Frame for five cord drives between a powered hand and its forearm cuff. Datum: midway across the front face and 9 mm below its lower edge; x forward, z away from the arm.

- Worm bearings, 9 x 4 mm: y -25, -14, -3, 8, 19; z 29.8. Each pushes forward with 66 N.
- Worm wheels with spools, 55 mm in a row, on one eccentric axle that turns at x -15.3, z 17.8: 8 mm journal at the +y end, 2.5 mm at the other, where a 4.5 mm clip holds it over a 6 mm wave washer. They go in from below.
- In mesh the wheels' centres lie 1.2 mm off the journals, at x -15.2, z 19. A release lever outside the +y end turns the axle by 105° and drops them 1.4 mm out of the worms.
- Cords leave forward, 5.5 mm from each worm toward +y, z 25, through 3 mm sleeves.
- Palm in front: M3 screws from inside at y ±20, z 13.2, and y -18 and 14, z 37.5.
- Motor plate behind at x -27: M2 screws at y ±30, z 21 and 38; 2 mm dowels at y ±30, z 17.2.
- Cuff below at z 9: M3 at x -3, y ±9; M2 at x -23, y ±30.
- Circuit board above at z 42, 57 mm wide: M2 screws at x -9 and -23.5, y ±24.5.
- Hand load: 1 N m pitching. Dry rooms; 20 a year.

Five worms must line up with one axle, so bearing seats and axle bores belong in one solid: 6061, milled, then drilled for the small holes.

- The block is 64 mm wide, 27 mm long and 33 mm high. The front wall is 6 mm thick: 4 mm seat the bearings, and a 2 mm shoulder in front of them takes each worm's 66 N.
- The 9.01 mm seats let the bearings slide in. At 11 mm pitch 2 mm of metal is left between them.
- Behind the wall the bay is open below for the wheels, and at the rear for motors and worms. Cheeks of 4 and 4.9 mm carry the axle. A slot in the thicker one lets its clip in from below.
- The roof is cut away in the middle. What remains are 6 mm ledges that take the board's screws.
- The palm's screw heads sink 1.8 mm into the front wall and bear on 4.2 mm.
- Two slots in the front face, 4.5 mm deep, save mass.

The part in build123d (millimetres):

```python
"""Drive block."""

import math
from build123d import *

LEAD_IN = 0.3
GUIDE_D = 3
GUIDE_HOLE = 3.1
LOCATOR_D = 2
LOCATOR_L = 5
LOCATOR_PILOT = 1.8
REAMER_ROOM = 0.6
CUFF_TOP = 9
UNIT_PITCH, UNIT_Y0, WHEEL_X, WHEEL_Z = 11, -25, -15.2, 19
UNITS = ["thumb", "index", "middle", "ring", "little"]
MODULE = 0.6
TEETH = 24
WORM_D = 7.2
WORM_Z = WHEEL_Z + (WORM_D + MODULE * TEETH) / 2
WHEEL_W = 4
SPOOL_Y = UNIT_PITCH / 2
THROW = 1.2
PAST_CENTRE = 5
PIVOT_D = 2.5
PIVOT_L = 2.6
DRUM_D = 8
CLIP_WAY = 6.4
BEARING_OD = 9
BEARING_W = 4
BEARING_RELIEF = 7
BEARING_PLAY = 0.01
BLOCK_L, BLOCK_W, BLOCK_FRONT, BLOCK_TOP, BLOCK_LEDGE, BLOCK_LEDGE_Y, BLOCK_R = 27, 64, 6, 42, 6, 21.5, 3
WHEEL_ROOM = (UNIT_Y0 - WHEEL_W / 2 - 0.1, UNIT_Y0 - WHEEL_W / 2 + 5 * UNIT_PITCH)
WORM_ROOM, WORM_ROOM_H = UNIT_Y0 - 4.9, 11.4
BLOCK_POCKETS, BLOCK_POCKET_W, BLOCK_POCKET_DEEP = [(-24, 25, 19.8), (-11, 7, 38.2)], 5.6, 4.5  # in the front face: y of the two end arcs' centres, and z
CHEEK_Y = (-30, 30)
PALM_SCREWS, WRIST_SEAT_D, WRIST_SEAT_DEEP = [(-20, 13.2), (20, 13.2), (-18, 37.5), (14, 37.5)], 6.2, 1.8
CUFF_SCREWS, CHEEK_SCREW_X, MOTOR_PLATE_SCREWS, MOTOR_DOWEL_Z, M2_DEEP, M3_DEEP = (-9, 9), -23, (21, 38), 17.2, 5, 5
OUTLET_Z = 25  # where the tendons leave the block
MOTOR_PLATE_T = 1.52
BOARD_SCREWS = [(x, y) for x in (-23.5, -9) for y in (-24.5, 24.5)]
LOW = (Align.CENTER, Align.CENTER, Align.MIN)
ALONG = (0, 90, 0)


def sin(a):
    return math.sin(math.radians(a))


def cos(a):
    return math.cos(math.radians(a))


UNIT_Y = {d: UNIT_Y0 + k * UNIT_PITCH for k, d in enumerate(UNITS)}
PIVOT_X, PIVOT_Z = WHEEL_X - THROW * sin(PAST_CENTRE), WHEEL_Z - THROW * cos(PAST_CENTRE)
PIVOT = Location((PIVOT_X, 0, PIVOT_Z), (-90, 0, 180))  # X backward, Y up, Z along the axle toward +y, where the release lever sits
WAVE_Y = WHEEL_ROOM[0] - PIVOT_L


def block_room():
    """The drive block's hollow from behind: the wheels' bay, open below, the worms' bay, and the opening under the board."""
    (y0, y1), ledge = WHEEL_ROOM, BLOCK_TOP - BLOCK_LEDGE
    with BuildSketch() as room:
        with Locations((y1, ledge)):
            RectangleRounded(y1 - y0, ledge, BLOCK_R, align=(Align.MAX, Align.MAX))
            RectangleRounded(y1 - WORM_ROOM, WORM_ROOM_H, BLOCK_R, align=(Align.MAX, Align.MAX))
        with Locations((0, BLOCK_TOP)):
            RectangleRounded(2 * BLOCK_LEDGE_Y, 4 * BLOCK_LEDGE, BLOCK_R)
    return room.sketch


with BuildPart() as block:
    with BuildSketch(Plane.YZ):
        with Locations((0, CUFF_TOP)):
            Rectangle(BLOCK_W, BLOCK_TOP - CUFF_TOP, align=(Align.CENTER, Align.MIN))
    extrude(amount=-BLOCK_L)
    with BuildSketch(Plane.YZ.offset(-BLOCK_FRONT)):
        add(block_room())
    extrude(amount=-BLOCK_L, mode=Mode.SUBTRACT)
    with Locations(*[Location((-BLOCK_FRONT, y, WORM_Z), (0, -90, 0)) for y in UNIT_Y.values()]):
        CounterSinkHole((BEARING_OD + BEARING_PLAY) / 2, BEARING_OD / 2 + LEAD_IN, BEARING_W, 90)
        Hole(BEARING_RELIEF / 2, BLOCK_FRONT)
    with Locations(*[Location((0, y + SPOOL_Y, OUTLET_Z), ALONG) for y in UNIT_Y.values()]):
        CounterSinkHole(GUIDE_HOLE / 2, GUIDE_D / 2 + LEAD_IN, BLOCK_FRONT, 90)
    with BuildSketch(Plane.YZ):
        for y0, y1, z in BLOCK_POCKETS:
            SlotCenterPoint(((y0 + y1) / 2, z), (y1, z), BLOCK_POCKET_W)
    extrude(amount=-BLOCK_POCKET_DEEP, mode=Mode.SUBTRACT)
    with Locations(*[Location((-BLOCK_FRONT, y, z), ALONG) for y, z in PALM_SCREWS]):
        Cylinder(1.7, BLOCK_FRONT, align=LOW, mode=Mode.SUBTRACT)
        Cylinder(WRIST_SEAT_D / 2, WRIST_SEAT_DEEP, align=LOW, mode=Mode.SUBTRACT)
    with Locations(PIVOT * Pos(0, 0, BLOCK_W / 2)):
        CounterSinkHole(DRUM_D / 2, DRUM_D / 2 + LEAD_IN, BLOCK_W / 2, 90)
        Hole(PIVOT_D / 2)
    with BuildSketch(Plane(PIVOT).offset(WAVE_Y)):  # the axle's clip slides in from below
        SlotCenterPoint((0, -WHEEL_Z), (0, 0), CLIP_WAY)
    extrude(amount=-BLOCK_FRONT, mode=Mode.SUBTRACT)
    with Locations(*[Location((-BLOCK_L, y, MOTOR_DOWEL_Z), ALONG) for y in CHEEK_Y]):
        Hole(LOCATOR_D / 2, LOCATOR_L - MOTOR_PLATE_T)
        Hole(LOCATOR_PILOT / 2, LOCATOR_L - MOTOR_PLATE_T + REAMER_ROOM)
    with Locations(*[Location((-BLOCK_L, y, z), ALONG) for y in CHEEK_Y for z in MOTOR_PLATE_SCREWS]):
        Hole(1, M2_DEEP)  # M2
    with Locations(*[(CHEEK_SCREW_X, y, CUFF_TOP) for y in CHEEK_Y]):
        Hole(1, M2_DEEP)  # M2
    with Locations(*[(-BLOCK_FRONT / 2, y, CUFF_TOP) for y in CUFF_SCREWS]):
        Hole(1.5, M3_DEEP)  # M3
    with Locations(*[(x, y, BLOCK_TOP) for x, y in BOARD_SCREWS]):
        Hole(1, BLOCK_LEDGE)  # M2

result = block.part
```
